- Closes a hand hole near the foot of a hollow steel column, through which a fitter reaches an earth screw and some cable clips.
- The hole is Ø126 in a flat, painted 12 mm wall. Four M6 threads lie round it on a Ø150 circle, at 45° to the vertical.
- No load beyond a kick or a bump from a pallet.
- Weld spatter and grinding dust outside; it needn't be watertight.
- Two per column, 240 a year.

This only has to keep dust and spatter out and survive a knock, so a flat disc will do. It is laser-cut from 2 mm S355, which stands hot spatter and takes the same paint as the column. The laser leaves the rim sharp where a fitter's hands meet it, so the outer edge is broken by 0.5 mm on both sides before painting.

At Ø170 it overlaps the hole by 22 mm all round. That leaves nearly 5 mm of sheet outside the heads of the button screws, whose low shape doesn't catch on clothes. The four holes are Ø6.6, which lets the disc settle over threads that are slightly off. With four equal holes and no front or back, it can't be fitted wrongly.

The model, in CadQuery:

```python
"""Hand cover."""

import math
import cadquery as cq

EDGE_BREAK = 0.5  # on cut edges that a hand meets


def polar(r, angle):
    return r * math.cos(math.radians(angle)), r * math.sin(math.radians(angle))


def ring(d, count, first=0.0):
    """Points on a pitch circle."""
    return [polar(d / 2, first + 360 * k / count) for k in range(count)]


CLEAR = {3: 3.4, 4: 4.5, 5: 5.5, 6: 6.6, 8: 9, 10: 11, 12: 13.5, 16: 17.5, 20: 22}

HAND_COVER_D = 170
HAND_SCREWS = ring(150, 4, 45)

thickness = 2

result = (
    cq.Workplane("XY")
    .circle(HAND_COVER_D / 2)
    .extrude(thickness)
    .edges("%CIRCLE")
    .chamfer(EDGE_BREAK)
    .faces(">Z")
    .workplane(origin=(0, 0, thickness))
    .pushPoints(HAND_SCREWS)
    .hole(CLEAR[6])
)
```
